Please draw the plate that closes a robot's cable duct and carries its main connector. Sizes are in mm from the duct's centre, seen from outside, x right and y up.

- Duct end: 125 high, 164 wide at the top and 160 at the bottom (casting draft), corners R12, M5 threads on 142 × 105.
- Connector hood outside: 139 × 95, held by four M5 on 125 × 81.
- Connector insert: body 94 × 34 passing through, centred at y = −9, M3 screws on 104 × 27.
- Circuit board behind: M3 standoffs on 92 × 22 about y = 25.
- Battery holder in front: M3 at x = ±15, y = 21. Its lead needs a 10 mm grommet hole at (54, 18).
- Earth bar behind: M4 at (−22, −32.5) and (42, −32.5). Earth screw: M5 at (−54, −31).

Hood and cables weigh under 5 kg. The hood comes off for service. The duct must stay closed to IP40 in a dry hall. We build 150 a year.

Almost everything here screws to the plate from one side or the other, and the hood's screws are undone at service. So the plate itself holds the threads. In 6.35 mm steel an M5 gets 1.3 diameters of thread and an M3 gets two, with no loose nuts behind a plate that is hard to reach. Steel threads also stand repeated use better than aluminium ones.

The outline is a plain rectangle over the duct's widest part, 164 × 125 mm with R12 corners. As the duct narrows downward, the plate stands 2 mm past it on each side at the bottom. The connector opening is 95 × 35 mm, which leaves the insert's body 0.5 mm a side while its ears still rest on the plate.

Only the four outer holes are clear, 5.5 mm and countersunk, for the screws into the duct. The rest are threaded, apart from the grommet hole.

A laser cuts outline and openings from flat sheet; the holes are drilled and tapped afterwards.

CAD program (build123d, mm):

```python
"""Connector plate."""

from build123d import *

CLEAR = {3: 3.4, 4: 4.5, 5: 5.5, 6: 6.6, 8: 9, 10: 11}
DUCT_W = 164
DUCT_H = 125
DUCT_CORNER = 12
EARTH_SCREW = 5
PLATE_T, PLATE_SCREW, PLATE_HOLES = 6.35, 5, (142, 105)
INSERT_Y = -9
INSERT_HOLES = (104, 27)
INSERT_SCREW = 3
INSERT_BODY = (94, 34)
INSERT_ROOM = 0.5
GROMMET_AT = (54, 18)
GROMMET_D = 10
BOX_SCREW = 5
BOX_HOLES = (125, 81)
BOARD_Y = 25
BOARD_HOLES = (92, 22)
BOARD_SCREW = 3
HOLDER_Y = 21
HOLDER_SPAN = 30
EARTH_AT = (-54, -31)  # on the plate's back
EARTH_BAR_AT = (10, -32.5)
EARTH_BAR_SPAN = 64
EARTH_BAR_SCREW = 4


def corners(span):
    return [(x * span[0] / 2, y * span[1] / 2) for x, y in ((-1, -1), (1, -1), (1, 1), (-1, 1))]


BOARD_POSTS = [(x, y + BOARD_Y) for x, y in corners(BOARD_HOLES)]
HOLDER_HOLES = [(way * HOLDER_SPAN / 2, HOLDER_Y) for way in (-1, 1)]
INSERT_POSTS = [(x, y + INSERT_Y) for x, y in corners(INSERT_HOLES)]
EARTH_BAR_HOLES = [(EARTH_BAR_AT[0] + way * EARTH_BAR_SPAN / 2, EARTH_BAR_AT[1]) for way in (-1, 1)]
SUNK_HEAD = 2.24

with BuildPart() as plate:
    with BuildSketch():
        RectangleRounded(DUCT_W, DUCT_H, DUCT_CORNER)
        with Locations((0, INSERT_Y)):
            RectangleRounded(*(side + 2 * INSERT_ROOM for side in INSERT_BODY), 2, mode=Mode.SUBTRACT)
        with Locations(GROMMET_AT):
            Circle(GROMMET_D / 2, mode=Mode.SUBTRACT)
    extrude(amount=PLATE_T)
    with Locations(Plane.XY.offset(PLATE_T)):
        with Locations(*corners(PLATE_HOLES)):
            CounterSinkHole(CLEAR[PLATE_SCREW] / 2, SUNK_HEAD * PLATE_SCREW / 2, counter_sink_angle=90)
        with Locations(*corners(BOX_HOLES)):
            Hole(BOX_SCREW / 2)
        with Locations(EARTH_AT):
            Hole(EARTH_SCREW / 2)
        with Locations(*EARTH_BAR_HOLES):
            Hole(EARTH_BAR_SCREW / 2)
        with Locations(*INSERT_POSTS):
            Hole(INSERT_SCREW / 2)
        with Locations(*BOARD_POSTS, *HOLDER_HOLES):
            Hole(BOARD_SCREW / 2)

result = plate.part
```
